With the power off, a loaded screw may try to creep back. We stop it with a spring that grips a drum and is anchored at one end.

The drum is acetal, 28 mm in diameter and 12 mm long. Take its front end as datum; a gear rim begins at 12 mm. Seen from the gear's side, the creeping load turns the drum clockwise, and that must tighten the grip. Lifting turns it the other way and should release it.

The anchor is a fixed post on a radius of the drum, 3.5 mm from the datum. Its 2.25 mm hole points at the axis, with the mouth 18.5 mm from it, and is open for 10 mm. Elsewhere, from 1.5 mm on, a 33 mm bore surrounds the drum.

Greased friction is about 0.1, dry 0.2. Hold at least 0.3 N m greased, but slip below 1.5 N m even dry, because the motor has to drive through the brake when lowering. Keep pressure on the plastic under 3 MPa. Volume is 50,000 a year.

Round wire would touch the acetal along a line, so I bend this from 1.5 mm square spring wire, which lies flat on the drum.

From the anchor the coils run left-handed toward the gear, 1.5 turns at 2 mm pitch. A clockwise drum then drags the free end away from the anchor and draws the coils tight; the other direction opens them. The coils end about 7 mm from the datum, clear of the gear rim.

Grip comes from winding the coils 0.6 mm smaller in radius than they sit. Opening them to a 14.75 mm mean radius takes 0.25 N m of bending. The brake slips at 0.25 × (e^0.94 − 1) = 0.39 N m greased, and at 1.4 N m dry. Greased, pressure peaks near 2 MPa at the anchored end; dry it would reach about 5 MPa, over the limit, so the drum must stay greased.

The leg is radial and reaches 24 mm from the axis, 5.5 mm into the anchor. The wire measures 2.12 mm over its corners, so it enters the 2.25 mm hole. A 3 mm bend joins leg and coils.

The model, in CadQuery:

```python
"""Brake spring. Square wire that lies flat on the drum, wound left-handed from its leg: lifting opens it, a load that runs the screw back draws it tight.

Drawn as it sits on the drum; the coils are wound 0.6 mm smaller in radius.
The origin is on the drum's axis, level with the middle of the leg, 3.5 mm from the drum's front end; z points toward the gear.
"""

from math import asin, cos, degrees, radians, sin, sqrt
import cadquery as cq

DRUM_D = 28
BRAKE_WIRE = 1.5
BRAKE_COILS = 1.5
BRAKE_PITCH = 2
BRAKE_BEND = 3
BRAKE_LEG = 24
BRAKE_R = (DRUM_D + BRAKE_WIRE) / 2
BRAKE_KNEE = sqrt((BRAKE_R + BRAKE_BEND) ** 2 - BRAKE_BEND ** 2)
BRAKE_START = degrees(asin(BRAKE_BEND / (BRAKE_R + BRAKE_BEND)))

knee_end = (BRAKE_R * sin(radians(BRAKE_START)), BRAKE_R * cos(radians(BRAKE_START)))
knee = (
    cq.Workplane("XY")
    .moveTo(0, BRAKE_LEG)
    .lineTo(0, BRAKE_KNEE)
    .tangentArcPoint(knee_end, relative=False)
    .wire()
)
leg = (
    cq.Workplane("XZ", origin=(0, BRAKE_LEG, 0))
    .rect(BRAKE_WIRE, BRAKE_WIRE)
    .sweep(knee)
)

helix = cq.Wire.makeHelix(BRAKE_PITCH, BRAKE_COILS * BRAKE_PITCH, BRAKE_R, lefthand=True)
coils = (
    cq.Workplane("XZ")
    .center(BRAKE_R, 0)
    .rect(BRAKE_WIRE, BRAKE_WIRE)
    .sweep(cq.Workplane(obj=helix), isFrenet=True)
    .rotate((0, 0, 0), (0, 0, 1), 90 - BRAKE_START)
)

result = leg.union(coils)
```
